- Job: carries a 3D printer's print head along two rods.
- Datum: the top mounting face, midway between the rods and at mid-length; x across the rods, y along them.
- Rods: 8 mm, at x = ±40, axes 9.5 mm below the face. Each runs in two bought linear bearings, 15 mm outside and 24 mm long, bonded in.
- Belt: 6 mm wide, both ends tied on at x = 23, 5.5 mm below the face; pull 100 N. The return run passes underneath.
- A motor and its mount bar stand on the face. An M3 x 25 pan-head screw comes up at (-4, -11.5) and must end 18 mm above the face.
- An M6 threaded tube passes down at (-5, 6.5). Its locknut, 5.2 mm high, bears from below; a hot block starts 20.5 mm below the face.
- A lead clip is held by an M4 x 8 screw in the +y end, at x = -3, 4 mm down.
- 20,000 a year.

Everything that matters runs parallel to the rods, so one hollow extrusion in 6063-T6 gives the whole section: two housings joined by a 10 mm deck, with an arch below for locknut and belt. At 20,000 a year the die costs little per piece.

Two 24 mm bearings with 1 mm between them set the length at 49 mm. The belt's 2,300 N mm twist then acts on bearing centres 25 mm apart. The seats are bored to 15.02 mm, which leaves room for retaining compound, with a 0.25 mm lead-in at each end. Between the lead-ins, the thinnest housing wall is 2 mm.

At each end, a pocket from above, one from below and a 6 mm slot leave a web 4 mm wide and 3 mm thick. The belt loops round it; 100 N over the 13.5 mm span bends it to about 21 MPa.

The M3 head sinks 3 mm into the deck. That leaves 7 mm under it, so 18 mm of screw stands above the face. Black anodising finishes the part.

CAD program (CadQuery, mm):

```python
"""Carriage."""

import cadquery as cq

M4 = 4
M3_CLEAR = 3.4
M6_CLEAR = 6.6
CLIP_SCREW_L = 8
DECK_Z = 38.5
CARRIAGE_L, CARRIAGE_W, CARRIAGE_H, CARRIAGE_R = 100, 49, 19, 1
DECK_T, ARCH_TOP, ARCH_FOOT = 10, 54, 69
ROD_PITCH = 80
BEARING_D = 15
BEARING_SEAT, LEAD_IN = BEARING_D + 0.02, 0.25  # room for retaining compound; worn bearings are pushed right through
BELT_X, BELT_POCKET_W, BELT_POCKET_L = 23, 13.5, 10
WEB_DEPTH, WEB_T = 4, 3
BELT_SLOT = 6  # a 6 mm GT2 belt is looped through it, round the web
HEAD_BORE, HEAD_BORE_DEPTH = 6.5, 3  # sinks the mount screw's head
MODULE = 0.3
TEETH = 36
GEAR_D = MODULE * (TEETH + 2)
FILAMENT_X = -5
PINCHED_D = 1.66  # between teeth and idler
FILAMENT_Y = (GEAR_D + PINCHED_D) / 2
SPRING_X = -4
SPRING_Y = -11.5
CLIP_REACH = 10
CLIP_X = 7
CLIP_Z = DECK_Z - 4

carriage = (
    cq.Workplane("XZ")
    .polyline([
        (-CARRIAGE_L / 2, 0), (CARRIAGE_L / 2, 0),
        (CARRIAGE_L / 2, -CARRIAGE_H), (ARCH_FOOT / 2, -CARRIAGE_H),
        (ARCH_TOP / 2, -DECK_T), (-ARCH_TOP / 2, -DECK_T),
        (-ARCH_FOOT / 2, -CARRIAGE_H), (-CARRIAGE_L / 2, -CARRIAGE_H),
    ])
    .close()
    .extrude(CARRIAGE_W / 2, both=True)
    .edges("|Y").fillet(CARRIAGE_R)
)
carriage = (
    carriage
    .copyWorkplane(cq.Workplane("XZ", origin=(0, -CARRIAGE_W / 2, -CARRIAGE_H / 2)))
    .pushPoints([(-ROD_PITCH / 2, 0), (ROD_PITCH / 2, 0)])
    .hole(BEARING_SEAT)
)
carriage = (
    carriage.edges("%CIRCLE")
    .edges(cq.selectors.RadiusNthSelector(-1))
    .chamfer(LEAD_IN)
)

# Belt anchors: a pocket from above and one from below leave a web in each edge
for floor, way in ((-WEB_DEPTH, 1), (-WEB_DEPTH - WEB_T, -1)):
    pockets = (
        cq.Workplane("XY", origin=(0, 0, floor))
        .pushPoints([(BELT_X, -CARRIAGE_W / 2), (BELT_X, CARRIAGE_W / 2)])
        .rect(BELT_POCKET_W, 2 * BELT_POCKET_L)
        .extrude(way * CARRIAGE_H)
        .edges("|Z").fillet(BELT_SLOT / 2)
    )
    carriage = carriage.cut(pockets)

slot_y = (CARRIAGE_W - 2 * BELT_POCKET_L + BELT_SLOT) / 2
belt_slots = (
    cq.Workplane("XY")
    .pushPoints([(BELT_X, -slot_y), (BELT_X, slot_y)])
    .slot2D(BELT_POCKET_W, BELT_SLOT)
    .extrude(-CARRIAGE_H)
)
carriage = carriage.cut(belt_slots)

result = (
    carriage
    .copyWorkplane(cq.Workplane("XY", origin=(FILAMENT_X, FILAMENT_Y, 0)))
    .pushPoints([(0, 0)])
    .hole(M6_CLEAR)
    .copyWorkplane(cq.Workplane("YX", origin=(SPRING_X, SPRING_Y, -DECK_T)))
    .pushPoints([(0, 0)])
    .cboreHole(M3_CLEAR, HEAD_BORE, HEAD_BORE_DEPTH)
    .copyWorkplane(cq.Workplane("ZX", origin=(CLIP_X - CLIP_REACH, CARRIAGE_W / 2, CLIP_Z - DECK_Z)))
    .pushPoints([(0, 0)])
    .hole(M4, CLIP_SCREW_L)
)
```
